Datum: flange face and shaft axis; x sideways, y up.
- Job: holds a servo motor's stator and front bearing, and mounts the motor on a robot arm.
- Arm: bore for a 60 j6 spigot, up to 3 mm high; four M6 screws on a 75 mm circle, 11 mm washers.
- Bearing 35 mm outside, 11 wide, front face 9 mm back. It floats against a spring needing 1.5 mm; its seat is sealed.
- Stator pack 64.08 mm, 40 long, front face 29 mm back, shrunk in. Winding ends 57.6 mm across reach 13.5 mm forward, but only 7.6 mm inside 52 mm across. An M3 set screw locks it at 80°, 49 mm back, under the rating plate (40 x 25 mm, glued on top).
- Next housing: joint 75.5 mm back, pilot 63.93 x 5 mm, four M4 screws at (31.5, 16.5) and its quarter turns, entering 6.5 mm.
- Loads: 378 N on the bearing, 4.15 N m.
- Room: 80 mm square.
- IP64, -15 to 40 °C, any way up.
- 20,000 a year.

At 20,000 a year this shape suits pressure die casting in A380, with only the seats, faces and holes machined.

- The body is 72 mm square. Round notches along the corners save metal and leave about 2.1 mm of wall beside the pack's rear end, the most stressed place once the stator has shrunk in.
- Reliefs behind the 8 mm flange make room for the M6 heads and washers. Slots 6.5 mm wide run outward from the 75 mm circle.
- The stator's front end rests on a rim 0.8 mm wide, which four short ledges widen to 2.2 mm. Between the ledges, cored bays lighten the casting.
- The bearing seat has a groove, 37.4 mm across and 2 mm wide, for an O-ring. The ring seals the seat while the bearing can still slide.
- The recess round the hub would hold water, so it has four drains, one for each way up with the shaft level.
- Bearing seat and stator bore are finish-turned, each with a position tolerance of 0.04 mm to the spigot's axis: at most 0.02 mm off it.

The part in build123d (millimetres):

```python
"""Front housing."""

import math
from functools import cache
from build123d import *

HALF = 36                       # shaft height, half the square
FLAT = 21                       # half the width of each flat
NOTCH_R = 12.5
EDGE_R, BLEND_R = 2, 1.5
DRAFT = 0.6                     # outside of the housings
POCKET_DRAFT = 3.5
STOCK = 0.4
LEAD = 0.5                      # lead-in chamfers
FRONT_L = 75.5
FLANGE_T, FLANGE_CORNER = 8, 7
SPIGOT_D, SPIGOT_H = 60, 2.5
BOLT_CIRCLE, SLOT_W, SLOT_TRAVEL = 75, 6.5, 3.5
RECESS_D, RECESS_DEPTH = 53, 7
HUB_D, HUB_BORE, HUB_Z = 39, 32, -1
DRAIN_D, DRAIN_SINK, DRAIN_Z = 3.3, 4.5, -4
RELIEF_Z, RELIEF_R = -24, 5.9   # room for washers ISO 7092, 11 across
RELIEF_AT = BOLT_CIRCLE / math.sqrt(8) - RELIEF_R       # the reliefs' walls, from the axis
RELIEF_DRAFT = 4                # all at the reliefs' rear end: the screws' small seats are cast square to the shaft
FIELD_Z, FIELD_DEPTH = -23, 0.3
FLANGE_POCKET_D, FLANGE_POCKET_Z, DRAIN_RIB = 56.4, -3, 7
FRONT_BEARING = (15, 35, 11)    # bore, outside, width
FRONT_BEARING_Z = -9            # its front face
SPRING_ROOM = 1.5
FRONT_JOURNAL_Z = FRONT_BEARING_Z - FRONT_BEARING[2] / 2
FRONT_WALL_Z, FRONT_BOSS_D, FRONT_BOSS_Z = -11, 42, -19
STATOR_D = 64
SHEET_T, SHEETS = 0.5, 80       # each pack is made up to its length within 0.3, by a sheet more or less
STACK_L = SHEETS * SHEET_T
STACK_Z = -29                   # front face of the stator pack
SLOTS = 9
PITCH = 360 / SLOTS
LOCK_ANGLE = 2 * PITCH
LOCK_R = 30.3
LOCK_L = 5
WINDING_ROOM_D, BAY_D, BAY_ANGLE = 59.6, 62.4, 36
ORING_GLAND = 1.2
ORING_GROOVE_W = 2
BEARING_GROOVE_D = FRONT_BEARING[1] + 2 * ORING_GLAND
TIE_AT = (31.5, 16.5)
SCREWS = {2: (3.8, 2, 0.4, 1.6, 2.4), 3: (5.5, 3, 0.5, 2.5, 3.4), 4: (7, 4, 0.7, 3.3, 4.5)}
TIE_THREAD = 8
CORNERS = ((1, 1), (-1, 1), (-1, -1), (1, -1))


def tan(degrees):
    return math.tan(math.radians(degrees))


def polar(r, degrees):
    return r * math.cos(math.radians(degrees)), r * math.sin(math.radians(degrees))


def turned_by(point, degrees):
    c, s = polar(1, degrees)
    return point[0] * c - point[1] * s, point[0] * s + point[1] * c


TIES = [turned_by(TIE_AT, 90 * k) for k in range(4)]


def level(z):
    return Plane.XY.offset(z)


def lock_plane(r):
    """Square to the stator's set screw, at the middle of the pack."""
    return Plane(origin=(*polar(r, LOCK_ANGLE), STACK_Z - STACK_L / 2), x_dir=(0, 0, 1), z_dir=(*polar(1, LOCK_ANGLE), 0))


def half_section(points, plane=Plane.XZ):
    """A closed outline of (radius, z) to revolve; a third number rounds that corner."""
    with BuildSketch(plane) as section:
        with BuildLine():
            Polyline(*[p[:2] for p in points], close=True)
        make_face()
        for x, y, radius in [p for p in points if len(p) == 3]:
            fillet(section.vertices().sort_by_distance((x, y, 0))[0], radius)
    return section.sketch


def discs(plane, d, places=((0, 0),)):
    with BuildSketch(plane) as sketch:
        with Locations(*places):
            Circle(d / 2)
    return sketch.sketch


def sector(plane, outer, inner, first, last, corner=0):
    with BuildSketch(plane) as sketch:
        with BuildLine():
            a, b = CenterArc((0, 0), outer / 2, first, last - first), CenterArc((0, 0), inner / 2, first, last - first)
            Line(a @ 0, b @ 0)
            Line(a @ 1, b @ 1)
        make_face()
        if corner:
            fillet(sketch.vertices(), corner)
    return sketch.sketch


def cast_spigot(d, z, height, angle, root):
    """A drafted round that rises from the face at z, with a radius at its root."""
    with BuildPart() as spigot:
        rim = d / 2 + root
        revolve(half_section([(0, z - 1), (rim, z - 1), (rim, z), (d / 2, z, root), (d / 2 - height * tan(angle), z + height), (0, z + height)]), Axis.Z)
    return spigot.part


def drilled_depth(size, thread):
    """Full-diameter depth of the tap drill's hole: two pitches past the thread."""
    return thread + 2 * SCREWS[size][2]


@cache
def tapped(size, thread):
    """A blind tapped hole, from z = 0 down, with its drill's point."""
    core, deep = SCREWS[size][3] / 2, drilled_depth(size, thread)
    with BuildPart() as hole:
        revolve(half_section([(0, 0), (size / 2, 0), (size / 2, -thread), (core, -thread), (core, -deep), (0, -deep - core * tan(20))]), Axis.Z)
    return hole.part


def facing_back(z, places):
    """Places on a face that looks back, away from the flange."""
    return [Location((x, y, z), (180, 0, 0)) for x, y in places]


def cross(plane, top=HALF, inset=0, notches=CORNERS):
    """The body's section: a square with a round notch in its corners."""
    with BuildSketch(plane) as sketch:
        with Locations((0, (top - HALF) / 2)):
            Rectangle(2 * (HALF - inset), top + HALF - 2 * inset)
        with Locations(*[(sx * (FLAT - inset + HALF / 2), sy * (FLAT - inset + HALF / 2)) for sx, sy in notches]):
            RectangleRounded(HALF, HALF, NOTCH_R + inset, mode=Mode.SUBTRACT)
        rim = [v for v in sketch.vertices() if abs(v.X) > HALF - inset - 0.01 or v.Y > top - inset - 0.01 or v.Y < inset - HALF + 0.01]
        fillet(rim, max(EDGE_R - inset, 1))
    return sketch.sketch


def drafted(sketch, plane, first, last, angle):
    """A sketch on plane drawn from first to last along the normal; it has its true size on the plane and narrows by angle toward last."""
    way = plane.z_dir * math.copysign(1, last - first)
    with BuildPart() as prism:
        extrude(sketch.moved(Pos(plane.z_dir * first)), amount=abs(last - first), dir=way)
        draft([f for f in prism.faces() if abs(f.normal_at().dot(way)) < 0.01], Plane(plane.origin, z_dir=way), angle)
    return prism.part


def drafted_body(length, front=0, **shape):
    return drafted(cross(Plane.XY, **shape), Plane.XY, front, -length, DRAFT)


def relief_end():
    """The rear end of the screw reliefs."""
    return Plane(origin=(0, FLAT, RELIEF_Z + 0.3), z_dir=(0, tan(RELIEF_DRAFT), 1))


@cache
def screw_relief():
    """Room for the mounting screws' heads and washers behind the flange; slides draw the upper two out upward and the lower two downward."""
    corner, far = RELIEF_AT, HALF + 4
    with BuildPart() as relief:
        with BuildSketch(level(RELIEF_Z - 2)) as section:
            Polygon((corner + 0.3, corner), (far, corner), (far, far), (corner + 0.3 - (far - corner) * tan(3), far), align=None)
            fillet(section.vertices().sort_by_distance((0, 0, 0))[0], RELIEF_R)
        extrude(amount=-RELIEF_Z - FLANGE_T + 2)
        split(bisect_by=relief_end(), keep=Keep.TOP)
        mirror(about=Plane.YZ)
        mirror(about=Plane.XZ)
    return relief.part


@cache
def flange():
    with BuildSketch() as outline:
        Rectangle(2 * HALF, 2 * HALF)
        chamfer(outline.vertices(), FLANGE_CORNER)
        fillet(outline.vertices(), BLEND_R)
    return drafted(outline.sketch, Plane.XY, STOCK, -FLANGE_T, DRAFT)


@cache
def front_casting():
    seat_z, end_z = FRONT_BEARING_Z + SPRING_ROOM, -FRONT_L - STOCK
    stator_r, bearing_r, hub_r = STATOR_D / 2 - 0.25, FRONT_BEARING[1] / 2 - 0.3, HUB_BORE / 2 - 0.3
    with BuildPart() as casting:
        add(drafted_body(-end_z, STOCK))
        add(screw_relief(), mode=Mode.SUBTRACT)
        add(flange())
        # sunk field for the rating plate
        with BuildSketch(Plane(origin=(0, HALF - FIELD_DEPTH + FIELD_Z * tan(DRAFT), FIELD_Z), x_dir=(1, 0, 0), z_dir=(0, 1, -tan(DRAFT)))):
            Rectangle(2 * HALF, FRONT_L, align=(Align.CENTER, Align.MIN))
        extrude(amount=2, mode=Mode.SUBTRACT)
        add(cast_spigot(SPIGOT_D + 2.5 * STOCK, STOCK, SPIGOT_H, POCKET_DRAFT, 0.6))
        # recess round the hub
        top = SPIGOT_H + STOCK
        recess = half_section([(0, top), (RECESS_D / 2, top), (RECESS_D / 2 - 0.8, -RECESS_DEPTH, 1), (HUB_D / 2 + 0.5, -RECESS_DEPTH, 1), (HUB_D / 2, HUB_Z + STOCK),
                               (hub_r, HUB_Z + STOCK), (hub_r - 0.4, seat_z - STOCK), (0, seat_z - STOCK)])
        revolve(recess, Axis.Z, mode=Mode.SUBTRACT)
        # stator bore, room for the end turns, bearing boss
        room = half_section([(0, seat_z - STOCK), (bearing_r - 0.5, seat_z - STOCK), (bearing_r, FRONT_BOSS_Z), (FRONT_BOSS_D / 2, FRONT_BOSS_Z),
                             (FRONT_BOSS_D / 2 + 0.6, FRONT_WALL_Z, 1.5), (WINDING_ROOM_D / 2 - 0.7, FRONT_WALL_Z, 1.5), (WINDING_ROOM_D / 2, STACK_Z - STOCK),
                             (stator_r - (STACK_Z - end_z) * tan(DRAFT), STACK_Z - STOCK), (stator_r, end_z), (0, end_z)])
        revolve(room, Axis.Z, mode=Mode.SUBTRACT)
        # bays between the stator's four rests, and pockets in the flange beside each drain
        with BuildPart(mode=Mode.PRIVATE) as bay:
            add(drafted(sector(level(STACK_Z - STOCK), BAY_D, RECESS_D - 2, -BAY_ANGLE, BAY_ANGLE, 1.5), level(STACK_Z - STOCK), 0, FRONT_WALL_Z - STACK_Z + STOCK, 1))
            for first, last in ((DRAIN_RIB, BAY_ANGLE - 3), (3 - BAY_ANGLE, -DRAIN_RIB)):
                add(drafted(sector(level(FRONT_WALL_Z), BAY_D - 0.7, FLANGE_POCKET_D, first, last, 1), level(FRONT_WALL_Z), 0, FLANGE_POCKET_Z - FRONT_WALL_Z, 2.5))
        with PolarLocations(0, 4):
            add(bay.part, mode=Mode.SUBTRACT)
    return casting.part


seat_z, far = FRONT_BEARING_Z + SPRING_ROOM, 2 * HALF
stator_r, bearing_r, hub_r, spigot_r = STATOR_D / 2, FRONT_BEARING[1] / 2, HUB_BORE / 2, SPIGOT_D / 2
with BuildPart() as housing:
    add(front_casting())
    # flange face, spigot and hub
    revolve(half_section([(far, 0), (spigot_r, 0), (spigot_r, SPIGOT_H - LEAD), (spigot_r - LEAD, SPIGOT_H), (HUB_D / 2 + 2, SPIGOT_H), (HUB_D / 2 + 2, HUB_Z),
                          (hub_r + LEAD, HUB_Z), (hub_r, HUB_Z - LEAD), (hub_r, seat_z - 1), (0, seat_z - 1), (0, 5), (far, 5)]), Axis.Z, mode=Mode.SUBTRACT)
    # joint face, stator seat and bearing seat
    revolve(half_section([(far, -FRONT_L), (stator_r + LEAD, -FRONT_L), (stator_r, -FRONT_L + 2 * LEAD), (stator_r, STACK_Z), (bearing_r + LEAD, STACK_Z),
                          (bearing_r + LEAD, FRONT_BOSS_Z), (bearing_r, FRONT_BOSS_Z + LEAD), (bearing_r, seat_z), (0, seat_z), (0, -FRONT_L - 2), (far, -FRONT_L - 2)]),
            Axis.Z, mode=Mode.SUBTRACT)
    extrude(discs(level(FRONT_JOURNAL_Z), BEARING_GROOVE_D), amount=ORING_GROOVE_W / 2, both=True, mode=Mode.SUBTRACT)
    for plane, width, deep, taper in ((level(0), SLOT_W, FLANGE_T + 0.5, 0), (level(0), SLOT_W + 2 * LEAD, LEAD, 45)):
        with BuildSketch(plane):
            with PolarLocations((BOLT_CIRCLE + SLOT_TRAVEL) / 2, 4, 45):
                SlotCenterToCenter(SLOT_TRAVEL, width)
        extrude(amount=-deep, taper=taper, mode=Mode.SUBTRACT)
    for k in range(4):      # drains of the recess, one for each way up
        with Locations(Plane(origin=(*polar(HALF, 90 * k), DRAIN_Z), z_dir=(*polar(1, 90 * k), 0))):
            CounterSinkHole(DRAIN_D / 2, DRAIN_SINK / 2, HALF - RECESS_D / 2 + 2.5, 90)
    extrude(discs(lock_plane(LOCK_R), 3), amount=2 * LOCK_L, mode=Mode.SUBTRACT)      # tapped M3, under the rating plate
    with Locations(*facing_back(-FRONT_L, TIES)):
        add(tapped(4, TIE_THREAD), mode=Mode.SUBTRACT)

result = housing.part
```
